- Two of these hold a vehicle's sloping load rack above its cross beam.
- Foot: on the beam, a 25 mm square tube running across the vehicle, with its top face as datum. The beam has a vent hole beneath each post.
- Head: under a rail of 3 mm folded angle that slopes at 30 degrees along the vehicle. On the post's axis the rail's underside is 94.8 mm above the datum.
- The rail's shelf runs from 120 to 160 mm off the vehicle's middle, and its outer face is at 160 mm. Nothing may stand out beyond that. The bend between them has an outside radius of 6 mm, so the underside is flat only out to 154 mm.
- Load on each: 200 N down, and 235 N sideways at the head.
- Weather and mud; painted after the frame is joined.
- Yearly need: 1,000.

Square tube, 25 mm with a 2 mm wall, matches the beam's width, so the foot's sides line up with the beam's and the weld can run all round. Its outer face can sit flush with the rail's, 160 mm from the middle.

Strength is not the limit. The side load bends the foot by 235 N × 95 mm, and on a section modulus of 1,228 mm³ that is 18 MPa. A flat bar would be lighter but weak in one direction, while this load comes from the side and, in braking, from the front.

The foot is cut square and the head is mitred at 30 degrees, so it meets the flat of the sloping rail without packing. Its outer wall stands under the rail's bend, where a gap, square to the shelf, opens from 1.5 mm at the wall's inside to 6 mm at its outside; the weld must fill this groove and stay within the 160 mm. Both are saw cuts in stock tube. Once welded the hollow is closed; the beam's vent lets the hot air out, and the post needs no hole of its own.

CAD program (CadQuery, mm):

```python
"""Post."""

from math import radians, tan
import cadquery as cq

LUG_X = -36
APEX_X, APEX_Z, RACK_SLOPE = 25, 459, 30
HEAVY = (25, 2, 3)  # square tube: size, wall, corner
BEAM_Z = 316.5


def lean(height, angle):
    return height * tan(radians(angle))


def square_tube(section, length, start=0, end=0):
    """A sawn tube along z; the mitres lean along x."""
    size, wall, corner = section
    bore = size - 2 * wall
    outer = cq.Sketch().rect(size, size).vertices().fillet(corner)
    inner = cq.Sketch().rect(bore, bore).vertices().fillet(corner - wall)
    blank = cq.Workplane("XY", origin=(0, 0, -size))
    tube = blank.placeSketch(outer).extrude(length + 2 * size).cut(
        blank.placeSketch(inner).extrude(length + 2 * size)
    )
    sawn = (
        cq.Workplane("XZ")
        .polyline([
            (-size, -lean(size, start)),
            (size, lean(size, start)),
            (size, length + lean(size, end)),
            (-size, length - lean(size, end)),
        ])
        .close()
        .extrude(size, both=True)
    )
    return tube.intersect(sawn)


POST_L = APEX_Z - lean(APEX_X - LUG_X, RACK_SLOPE) - BEAM_Z - HEAVY[0] / 2

result = square_tube(HEAVY, POST_L, 0, RACK_SLOPE)
```
